This housing joins the first two axes of a sealed 10 kg robot arm and holds both their drives. The datum is the point where the axes cross at right angles.

- Drive seats: one faces down, 100 mm below the datum; one faces sideways, 95 mm from it. Each drive has a 142 mm pilot, 4 mm deep, a round rim of 186 mm, twelve M6 screws and a 5 mm dowel on a 158 mm circle.
- Behind its seat each motor is 136 mm across for 30 mm, then up to 88 mm across, 62 mm deep in all.
- A cover closes the side away from both drives. Its face leans 45° and lies 30 mm from the datum, with eight M4 screws on a 197.6 mm circle.
- Through that opening a hand must reach the motor plugs. A harness bridge, with two M4 screws 166 mm apart, and an earth lug with one M4 screw are fixed to its rim.
- Load: 840 Nm peak from either drive.
- Hosed down, IP67; 1,000 a year.

Two deep motor seats at right angles and a wide opening make a hollow body that only a core can form. At 1,000 a year, without permanent moulds, that means a sand casting in A356, milled on its three faces.

A quarter bend, 186 mm across, carries the load from one seat to the other in a smooth curve. A ball of 218 mm swells out opposite, where the motors' rear ends and their wires need room. Radii of 70 mm blend the two. The general wall is 5.5 mm.

At each seat the metal is 18 mm deep, enough for 12.6 mm of M6 thread with the drill's point still inside. The cover's rim is 12 mm deep round an opening of about 184 mm. Three lugs reach into that opening for the bridge's two screws and the earth screw, which keeps them inside the gasket.

CAD program (CadQuery, mm):

```python
"""Shoulder housing."""

import math
import cadquery as cq

PITCH = {4: 0.7, 6: 1}
DRILL_POINT = 140
WALL = 5.5
COVER_LIP = 4
RIM_DEPTH = 12
GASKET = 1.3
LEAD_IN = 0.5
CORE_CORNER = 4
SHEET = 3
LUG = 14
BOND_TURN = 155
WASHER, LOCK_WASHER = 1, 0.8

# the joint drive's seats
RING = 93
BORE = 71
GEAR_BOLTS = 79
GEAR_SCREW = 6
RACE_TOP = 49
SEAT_DEPTH = 18  # of the housing's flange
DOWEL = 5

# the dome and its cover
BALL, CUT, LEAN, SCREW = 109, 30, 45, 4
POCKETS = (5, 50), (95, 140), (185, 230), (275, 320)
SIDE_FACE, FOOT_FACE, BLEND = 95, 100, 70

RIM_RADIUS = math.sqrt(BALL ** 2 - CUT ** 2)
OPENING = RIM_RADIUS - 2 * SCREW - 5
SCREW_RADIUS = RIM_RADIUS - SCREW - 2
LUG_RADIUS = round(OPENING) - 9

s, c = math.sin(math.radians(LEAN)), math.cos(math.radians(LEAN))
COVER = cq.Plane((CUT * s, 0, CUT * c), (c, 0, -s), (s, 0, c))  # the gasket's face
SIDE = cq.Plane((-SIDE_FACE, 0, 0), (0, 0, 1), (-1, 0, 0))
FOOT = cq.Plane((0, 0, -FOOT_FACE), (1, 0, 0), (0, 0, -1))


def polar(r, angle):
    return r * math.cos(math.radians(angle)), r * math.sin(math.radians(angle))


def circle_of(r, count, start=0):
    return [polar(r, start + k * 360 / count) for k in range(count)]


def in_front(face, depth=0):
    """All that lies in front of this face, or of a plane so deep below it."""
    return cq.Workplane(face).workplane(offset=-depth).rect(600, 600).extrude(300)


def turned(outline, face, spots=((0, 0),)):
    """Revolves an outline of (radius, z) about the normal of the face, at each spot."""
    piece = cq.Workplane("XZ").polyline(outline).close().revolve(360, (0, 0, 0), (0, 1, 0)).val()
    return cq.Workplane(face).pushPoints(list(spots)).eachpoint(lambda loc: piece.moved(loc), True)


def lead_in(face, radius, size=LEAD_IN):
    """Chamfers the mouth of a bore in this face."""
    return turned([(0, 0), (radius + size, 0), (radius - 1, -size - 1), (0, -size - 1)], face)


def drill(face, spots, d, depth, core, deep):
    """Holes of diameter d, with the drill that opens them going deeper."""
    point = core / 2 / math.tan(math.radians(DRILL_POINT / 2))
    return turned([(0, 0), (d / 2, 0), (d / 2, -depth), (core / 2, -depth), (core / 2, -deep), (0, -deep - point)], face, spots)


def threads(face, spots, d, length, clamp):
    """Tapped holes for screws of this length that clamp so much above the face."""
    depth = round(length - clamp + 1.6 * PITCH[d], 1)
    return drill(face, spots, d, depth, round(d - PITCH[d], 2), depth + 2 * PITCH[d])


def dowel_holes(face, spots, d):
    return drill(face, spots, d, d + 1.5, round(d - 0.2, 1), d + 2.5)


def ball(wall=0):
    return cq.Workplane(cq.Plane((0, 0, 0), (0, 0, 1), (0, -1, 0))).sphere(BALL - wall)


def shoulder_bend(radius):
    """The quarter bend that joins the shoulder's two necks."""
    section = cq.Workplane(cq.Plane((-SIDE_FACE, 0, 0), (0, 0, -1), (-1, 0, 0))).circle(radius)
    return section.revolve(90, (SIDE_FACE, 0, 0), (SIDE_FACE, -1, 0))


foot_neck = (
    cq.Workplane(cq.Plane((0, 0, -FOOT_FACE), (-1, 0, 0), (0, 0, 1)))
    .circle(RING)
    .extrude(FOOT_FACE - SIDE_FACE)
)

# the hollow edge, where the ball runs into the bend, is the only one that is neither round nor straight
body = (
    ball()
    .cut(in_front(SIDE, WALL))
    .cut(in_front(FOOT, 2 * WALL))
    .union(shoulder_bend(RING))
    .union(foot_neck)
    .edges("not (%CIRCLE or %LINE)")
    .fillet(BLEND)
    .cut(in_front(COVER))
)

# The cored inside
room = (
    ball(WALL)
    .union(shoulder_bend(RING - WALL))
    .cut(in_front(COVER, RIM_DEPTH))
    .cut(in_front(SIDE, SEAT_DEPTH))
    .cut(in_front(FOOT, SEAT_DEPTH))
    .faces("%PLANE")
    .edges()
    .fillet(CORE_CORNER)
)

mouth = cq.Workplane(COVER).workplane(offset=-RIM_DEPTH).circle(OPENING).extrude(RIM_DEPTH)
for turn in (90, 270, BOND_TURN):
    mouth = mouth.cut(
        cq.Workplane(COVER)
        .workplane(offset=-RIM_DEPTH)
        .pushPoints([polar(OPENING, turn)])
        .slot2D(2 * LUG + 2, LUG, turn)
        .extrude(RIM_DEPTH)
    )
room = room.union(mouth)

for seat in (SIDE, FOOT):
    room = room.union(cq.Workplane(seat).circle(BORE).extrude(-SEAT_DEPTH - 4))

housing = body.cut(room)

for seat in (SIDE, FOOT):
    housing = (
        housing.cut(lead_in(seat, BORE))
        .cut(threads(seat, circle_of(GEAR_BOLTS, 12, 15), GEAR_SCREW, 60, RACE_TOP))
        .cut(dowel_holes(seat, [(GEAR_BOLTS, 0)], DOWEL))
    )

cover_spots = [polar(SCREW_RADIUS, angle) for pocket in POCKETS for angle in pocket]
housing = (
    housing.cut(threads(COVER, cover_spots, SCREW, 12, GASKET + COVER_LIP))
    .cut(threads(COVER, circle_of(LUG_RADIUS, 2, 90), 4, 10, SHEET))
    # The housing's own earth screw
    .cut(threads(COVER, [polar(LUG_RADIUS, BOND_TURN)], 4, 8, WASHER + LOCK_WASHER))
)

result = housing
```
